A robot stand rests on four feet on a customer's concrete floor. This piece lies between each foot and the concrete and spreads the load.

- Foot above: a steel plate 128 × 104 mm, 10 mm thick. Datum: its centre. The stand's leg, a 60 mm square tube, is welded on it 26 mm from the datum along the 128 mm side, away from the anchor.
- One M12 wedge anchor passes through foot and piece, 40 mm from the datum along the 128 mm side. The foot's hole is 14 mm, and the concrete is drilled through both once the stand is in place.
- Load: about 3 kN, down or up, in an emergency stop, besides the anchor's own tension.
- Room: up to 95 mm from the datum on every side and up to 20 mm in height.
- Indoors, on floors that are mopped and oily. Handled at every change of site.
- 1,200 a year.

The piece has to be wider than the foot, stiff, and drilled to match it. I take S235 plate, 160 mm square and 16 mm thick. It stands out 16 mm past the foot's short ends, as much as its thickness, so the load spreads at 45° right to those edges. Over the whole face, 3 kN is 3,000 / 160² = 0.12 MPa on the concrete on average. The leg presses 26 mm off centre, so at the edge on its side it is 3,000 / 160² × (1 + 6 × 26 / 160) = 0.23 MPa, still very little for concrete.

The 14 mm hole sits 40 mm off centre, under the foot's own, so the masonry drill passes straight through both. That leaves 40 mm from its centre to the nearest edge.

The outline is laser cut with 6 mm corner radii and the hole is drilled. Tumbling takes off the sharp edges, as people carry these plates by hand. Zinc plating suits wet floors, where paint would be scraped off underneath.

The model, in CadQuery:

```python
"""Floor plate."""

import cadquery as cq

FLOOR_PLATE, FLOOR_T = 160, 16
PAD_HOLE, PAD_HOLE_D = (40, 0), 14

result = (
    cq.Workplane("XY")
    .box(FLOOR_PLATE, FLOOR_PLATE, FLOOR_T, centered=(True, True, False))
    .edges("|Z")
    .fillet(6)
    .cut(cq.Workplane("XY").center(*PAD_HOLE).circle(PAD_HOLE_D / 2).extrude(FLOOR_T))
)
```
